A hydraulic power unit has its pumps and valves on top of an oil tank. This part is the wall around them; a roof and a removable front panel close it.

- Datum: the top face and centre of the tank's lid, a steel plate 740 × 620 × 12 mm. Its two short edges each have two M5 threads, 220 mm each side of the middle and 6 mm below the top.
- Pump motors stand 400 mm high; cables bend above them up to 490 mm.
- The roof is a flat 3 mm sheet, welded on at 536 mm. The valves' hoses and some cables pass up through an opening in it. It also carries the supply inlet and a stop button, which are wired to the parts below.
- The front panel covers one long side. Its four M5 screws are 341 mm each side of the middle, at 56 and 476 mm.
- The front must open wide for service, and the whole wall must lift off.
- Salt air. Eight a year.

Three sides are closed and the fourth opens, so one sheet folded round the lid is enough. It is 3 mm S235, laser-cut with all its holes and bent four times. There are no corner welds to rust.

The walls go round the lid's edges and hang 18 mm below its top, so they cover the joint under it. The short sides stand 741 mm apart inside, as at exactly the lid's length, 740 mm, paint or a bend slightly off would make them jam. That leaves 0.5 mm at each end, as at the front and back. Four screws through 5.5 mm holes in the short sides hold the wall to the lid. Before it can lift off upward, the supply must be switched off and unplugged, the oil's pressure let down, and the hoses and cables that tie the roof to the parts below undone; then the screws come out. With its roof the wall weighs about 38 kg, so two people lift it.

At the front the sheet turns in by 46.5 mm on each side. These lips stiffen the open edges and carry the panel. Their 6.4 mm holes take pressed-in M5 nuts, as 3 mm of sheet holds too little thread for screws that are often undone. The opening between the lips is about 650 mm wide.

CAD program (build123d, mm):

```python
"""Unit housing. Heights count from the floor under the tank: the datum, the lid's top, is at z = 224. The open front is at +y."""

import math
from build123d import *

TANK_TOP = 200
LID = (740, 620, 12)
RIM_T = 10
GASKET_GAP = 2
LID_TOP = TANK_TOP + RIM_T + GASKET_GAP + LID[2]
HOUSING_T, HOUSING_R, HOUSING_TOP, HOUSING_LIP = 3, 4, 760, 45
HOUSING_X, HOUSING_Y = LID[0] / 2 + HOUSING_T / 2 + 0.5, LID[1] / 2 + HOUSING_T / 2 + 0.5  # 0.5 clear of the lid all round
HOUSING_LINE = [(HOUSING_LIP - HOUSING_X, HOUSING_Y), (-HOUSING_X, HOUSING_Y), (-HOUSING_X, -HOUSING_Y), (HOUSING_X, -HOUSING_Y), (HOUSING_X, HOUSING_Y), (HOUSING_X - HOUSING_LIP, HOUSING_Y)]
HOUSING_SCREW_Y, PANEL_SCREWS = 220, [(x, z) for x in (-341, 341) for z in (280, 700)]
METRIC = {3: (0.5, 5.5, 2, 2.4, 1.8, 3.4), 4: (0.7, 7, 2.8, 3.2, 2.2, 4.5), 5: (0.8, 8, 3.5, 4.7, 2.7, 5.5), 6: (1, 10, 4, 5.2, 3.2, 6.6),
          8: (1.25, 13, 5.3, 6.8, 4, 9), 10: (1.5, 16, 6.4, 8.4, 5, 11), 12: (1.75, 18, 7.5, 10.8, 6, 13.5), 14: (1.5, 21, 8.8, 12.8, 7, 15.5),
          16: (2, 24, 10, 14.8, 8, 17.5), 18: (1, 27, 11.5, 15.8, 9, 20), 20: (2.5, 30, 12.5, 18, 10, 22), 24: (2, 36, 15, 21.5, 12, 26), 30: (1.5, 46, 18.7, 25.6, 15, 33)}
PITCH, FLATS, HEAD, NUT, THIN_NUT, CLEAR = ({d: row[i] for d, row in METRIC.items()} for i in range(6))
X, Y, Z = Vector(1, 0, 0), Vector(0, 1, 0), Vector(0, 0, 1)
SIDES = (1, -1)


def corners(a, b, x=0, y=0):
    return [(x + i * a, y + k * b) for i in SIDES for k in SIDES]


def outline(points, mode=Mode.ADD):
    turn = sum(a[0] * b[1] - b[0] * a[1] for a, b in zip(points, [*points[1:], points[0]]))
    Polygon(*(points if turn > 0 else points[::-1]), align=None, mode=mode)


def round_off(sketch, r, points):
    fillet([sketch.vertices().sort_by_distance((*p, 0))[0] for p in points], r)


def stub(d, start, way, length, mode=Mode.ADD):
    with Locations(Plane(start, z_dir=way)):
        Cylinder(d / 2, length, align=(Align.CENTER, Align.CENTER, Align.MIN), mode=mode)


def drill(d, start, way, depth):
    stub(d, start, way, depth, Mode.SUBTRACT)


def folded(line, t, r):
    """The section of sheet t thick that is bent along this centre line, r inside."""
    points = [Vector(p) for p in line]
    ways = [(b - a).normalized() for a, b in zip(points, points[1:])]
    pairs = list(zip([ways[0], *ways], [*ways, ways[-1]]))
    sides = [[p + Z.cross(a + b) * (s * t / 2 / (1 + a.dot(b))) for p, (a, b) in zip(points, pairs)] for s in SIDES]
    with BuildSketch() as section:
        outline([(p.X, p.Y) for p in sides[0] + sides[1][::-1]])
        for s, side in zip(SIDES, sides):
            for p, (a, b) in list(zip(side, pairs))[1:-1]:
                round_off(section, r if s * a.cross(b).Z > 0 else r + t, [(p.X, p.Y)])
    return section.sketch


HOUSING_FOOT, CLINCH_HOLE = LID_TOP - LID[2] - 6, 6.4

wall = HOUSING_X + HOUSING_T / 2
with BuildPart() as p:
    extrude(Pos(0, 0, HOUSING_FOOT) * folded(HOUSING_LINE, HOUSING_T, HOUSING_R), HOUSING_TOP - HOUSING_FOOT)
    for x, y in corners(wall, HOUSING_SCREW_Y):
        drill(CLEAR[5], (x, y, LID_TOP - LID[2] / 2), X * -math.copysign(1, x), HOUSING_T)
    for x, z in PANEL_SCREWS:
        drill(CLINCH_HOLE, (x, HOUSING_Y + HOUSING_T / 2, z), -Y, HOUSING_T)

result = p.part
```
